On each side of a rack drawer a sprung catch holds it shut, gripping this plate inside the rail: 4,000 a year.

Measure back from the ear's front face, up from mid height, and inward from the rail's face. The rail is 2 mm thick, with 3.4 mm holes at 12 and 20 mm back, at mid height. The slide starts at 27 mm. From 24 mm back, the rail's lower edge turns inward as a foot, its top 18.8 mm below mid height, with a 2 mm radius inside the bend.

The latched catch fills 14.4 to 20.4 mm back and 6.7 to 8.7 mm up, and its tip stops 0.4 mm from the rail. It can be drawn in 4 mm. As the drawer shuts, a 20 degree ramp leads, its front corner 2.2 mm from the rail, and the plate must push the catch in. The lid can ride a few millimetres high. The slide's moving middle passes 3.4 mm from the rail.

A tug puts 50 N on each plate.

With the catch tip 0.4 mm off the rail and the slide passing at 3.4 mm, a 3 mm plate gives 2.6 mm of hold and 0.4 mm of clearance. It also takes M3 threads directly, so screws come in from outside the rail and end flush.

The front edge is ground to an 18 degree bevel that starts 1.2 mm thick. The catch's leading corner clears that edge by 1 mm, and the slope then pushes the catch in. The bevel is greased.

The window runs from 13 to 22.5 mm back, so the catch drops in with 1.4 mm to spare in front. It is 10 mm high against a 2 mm catch, to allow for a lid that rides high. A second window mirrors it below mid height, so one pattern fits both sides.

The plate is DC01 steel, laser-cut and drilled, then tumbled and zinc-plated against rust. Zinc is too soft to resist wear; on the bevel that is left to the grease.

The part in CadQuery (millimetres):

```python
"""Strike. z = 0 on the rail, x runs rearward; with two windows it suits either side. The bevel is greased."""

import math
import cadquery as cq

STRIKE_T, STRIKE_Y, STRIKE_H, STRIKE_EDGE, STRIKE_BEVEL = 3, (2.5, 26), 37, 1.2, 18
STRIKE_WINDOW, STRIKE_SCREW_Y = ((13, 22.5), (4.5, 14.5)), (12, 20)
SIDES = (-1, 1)

(front, back), (xs, ys) = STRIKE_Y, STRIKE_WINDOW
run = (STRIKE_T - STRIKE_EDGE) / math.tan(math.radians(STRIKE_BEVEL))

outline = (
    cq.Workplane("XY")
    .center((front + back) / 2, 0)
    .rect(back - front, STRIKE_H)
    .extrude(STRIKE_T)
    .edges("|Z and <X")
    .fillet(2)
    .edges("|Z and >X")
    .fillet(6)
)
windows = (
    cq.Workplane("XY")
    .pushPoints([(sum(xs) / 2, s * sum(ys) / 2) for s in SIDES])
    .rect(xs[1] - xs[0], ys[1] - ys[0])
    .extrude(STRIKE_T)
    .edges("|Z")
    .fillet(1.5)
)
bevel = (
    cq.Workplane("XZ")
    .polyline([(front, STRIKE_EDGE), (front + run, STRIKE_T), (front, STRIKE_T)])
    .close()
    .extrude(STRIKE_H, both=True)
)
screws = (
    cq.Workplane("XY")
    .pushPoints([(x, 0) for x in STRIKE_SCREW_Y])
    .circle(3 / 2)
    .extrude(STRIKE_T)
)
strike = outline.cut(windows).cut(bevel).cut(screws)

result = strike
```
